This gear is the output of a continuous-rotation micro servo: it takes the torque from the last pinion and turns a robot's wheel at 131 rpm, up to 147 mN m at stall. There is no end stop.

Heights are from the servo's underside.
- A hardened steel shaft, 1.2 x 10 mm, must be fixed in it, foot at z = 14. A loose gear turns on that shaft up to z = 20.65. The shaft's foot turns in a blind 1.25 mm bore in the case, with its floor at z = 13.95 and its mouth at z = 17.25.
- Pinion: PA6-GF30, axis 6 mm away, module 0.3, 10 teeth, 22.5 degrees, shift +0.6, tip 3.87 mm, from z = 20.45 to 24.7. Reduction 2.9.
- Cover: round room of 9.78 mm, thrust face at z = 24.8, then a bearing bore of 5.02 mm up to z = 26.7.
- Wheel: standard 4.8 mm spline with 20 teeth, from z = 27 to 30, and a 2 mm tapping screw on the axis, reaching z = 25.2.

The yearly quantity is 40,000.

Teeth, neck and spline are one moulding, so the torque never passes through the steel shaft; that carries side load and any inward push on the wheel. The moulding grips the last 3.3 mm of the shaft, placed in the tool as an insert.

The material is glass-filled PBT, unlike the nylon pinion that it meets. At stall the useful tooth force is 147 / 4.46 = 33 N; over a 3.9 mm face, module 0.3 and a form factor near 0.4, that is roughly 70 MPa at the root.

A 6.8 mm shoulder stands 0.1 mm above the 29 teeth, so the cover's thrust face never touches them. The 4.9 mm neck leaves 0.12 mm of play in its bore.

The screw's pilot is 1.7 mm wide and 5.3 mm deep and ends 0.7 mm above the shaft. Round it, the spline's root section sees only about 10 MPa in torsion. A chamfer at the spline's end helps the wheel on, and three pits sink the gate marks under the gear.

CAD program (CadQuery, mm):

```python
"""Output gear. It has no stop lug. It is moulded over the end of the output shaft. Here z = 0 is the gear's underside, 20.7 mm above the servo's."""

from math import acos, cos, degrees, pi, radians, sin, tan
import cadquery as cq

SPLINE_TOP = 30
SPLINE_D, SPLINE_ROOT, SPLINE_TEETH, SPLINE_LENGTH, LEAD_IN = 4.8, 4.3, 20, 3, 0.3  # micro servo spline
STAGES = [(0.2, 9, 47, 0.5, 2.34, 9.66), (0.25, 11, 37, 0.6, 3.48, 9.62), (0.25, 12, 35, 0.65, 3.74, 9.36), (0.3, 10, 29, 0.6, 3.87, 9.42)]
CENTRES = [5.6, 6, 6, 6]
PRESSURE_ANGLE, BACKLASH, TIP_CLEARANCE = 22.5, 0.12, 0.06  # backlash in modules
PIN_LEAD_IN = 0.1
SHAFT_D = 1.2
SHAFT_LENGTH = 10
SHAFT_FOOT = 14
OUTPUT_LEVELS = (20.7, 24.6, 24.7)  # underside, top of the teeth, thrust shoulder
GATE_PITS, GATE_PIT_R, GATE_PIT_D, GATE_PIT_DEPTH = 3, 2.7, 1.4, 0.35  # they sink the gate marks under each gear
NECK_D = 4.9
SHOULDER_D = 6.8
OUTPUT_PILOT = 1.7
OUTPUT_PILOT_DEPTH = 5.3
WHEEL_SCREW_HOLE = 2.2


def polar(radius, angle):
    return radius * cos(radians(angle)), radius * sin(radians(angle))


def involute(angle):
    return tan(angle) - angle


def gear_outline(module, teeth, shift, tip, root, first_tooth):
    """Involute teeth with fully rounded roots, between two radii; the middle of the first one lies at the angle first_tooth."""
    alpha = radians(PRESSURE_ANGLE)
    base = module * teeth / 2 * cos(alpha)

    def lean(radius):
        return acos(min(base / radius, 1))

    def half_tooth(radius):
        return (pi / 2 + 2 * shift * tan(alpha) - BACKLASH / 2) / teeth + involute(alpha) - involute(lean(radius))

    def root_under(radius):
        """The bottom of the arc that touches both flanks of a gap at this radius."""
        gap = pi / teeth - half_tooth(radius)
        return radius * (cos(lean(radius)) - sin(gap)) / cos(lean(radius) + gap)

    def on_flank(radius, way, middle):
        return polar(radius, middle + way * degrees(half_tooth(radius)))

    foot = min((root + k * (tip - root) / 500 for k in range(500)), key=lambda radius: abs(root_under(radius) - root))
    foot = max(foot, base)
    halfway = foot + 0.45 * (tip - foot)
    step = 360 / teeth
    outline = cq.Workplane("XY").moveTo(*on_flank(foot, -1, first_tooth))
    for k in range(teeth):
        middle = first_tooth + k * step
        outline = (
            outline.threePointArc(on_flank(halfway, -1, middle), on_flank(tip, -1, middle))
            .lineTo(*on_flank(tip, 1, middle))
            .threePointArc(on_flank(halfway, 1, middle), on_flank(foot, 1, middle))
            .threePointArc(polar(root, middle + step / 2), on_flank(foot, -1, middle + step))
        )
    return outline.close()


def wheel_outline(stage, toward):
    """A stage's wheel, with a gap facing its pinion. Its profile shift fills the centre distance."""
    module, pinion_teeth, teeth, pinion_shift, pinion_d, tip_d = STAGES[stage]
    alpha, half_sum = radians(PRESSURE_ANGLE), (pinion_teeth + teeth) / 2
    working = acos(module * half_sum * cos(alpha) / CENTRES[stage])
    shift = half_sum * (involute(working) - involute(alpha)) / tan(alpha) - pinion_shift
    return gear_outline(module, teeth, shift, tip_d / 2, CENTRES[stage] - pinion_d / 2 - TIP_CLEARANCE, toward + 180 / teeth)


def spline_outline():
    """The micro servo spline: 4.8 mm, 20 teeth."""
    step = 360 / SPLINE_TEETH
    tooth = ((SPLINE_ROOT, -0.4), (SPLINE_D, -0.12), (SPLINE_D, 0.12), (SPLINE_ROOT, 0.4))
    points = [polar(d / 2, (k + part) * step) for k in range(SPLINE_TEETH) for d, part in tooth]
    return cq.Workplane("XY").polyline(points).close()


def gate_pits():
    pit = cq.Solid.makeCone(GATE_PIT_D / 2, (GATE_PIT_D - GATE_PIT_DEPTH) / 2, GATE_PIT_DEPTH)
    return cq.Workplane("XY").polarArray(GATE_PIT_R, 0, 360, GATE_PITS).eachpoint(lambda loc: pit.moved(loc))


def steel_pin(d, length):
    return cq.Workplane("XY").circle(d / 2).extrude(length).edges("%CIRCLE").chamfer(PIN_LEAD_IN)


def make_output_shaft():
    return steel_pin(SHAFT_D, SHAFT_LENGTH)


under, teeth_top, shoulder = OUTPUT_LEVELS
top = SPLINE_TOP - under
lead_in = (
    cq.Workplane("XZ")
    .polyline([(SPLINE_D / 2 - LEAD_IN, top), (SPLINE_D / 2 + LEAD_IN, top - 2 * LEAD_IN), (SPLINE_D / 2 + LEAD_IN, top)])
    .close()
    .revolve(360, (0, 0, 0), (0, 1, 0))
)
result = (
    wheel_outline(3, 180)
    .extrude(teeth_top - under)
    .union(cq.Workplane("XY").circle(SHOULDER_D / 2).extrude(shoulder - under))
    .union(cq.Workplane("XY").circle(NECK_D / 2).extrude(top - SPLINE_LENGTH))
    .union(spline_outline().extrude(top))
    .cut(lead_in)
    .cut(gate_pits())
    .cut(make_output_shaft().translate((0, 0, SHAFT_FOOT - under)))
    .faces(">Z")
    .workplane(origin=(0, 0, top))
    .cskHole(OUTPUT_PILOT, WHEEL_SCREW_HOLE, 90, OUTPUT_PILOT_DEPTH)
)
```
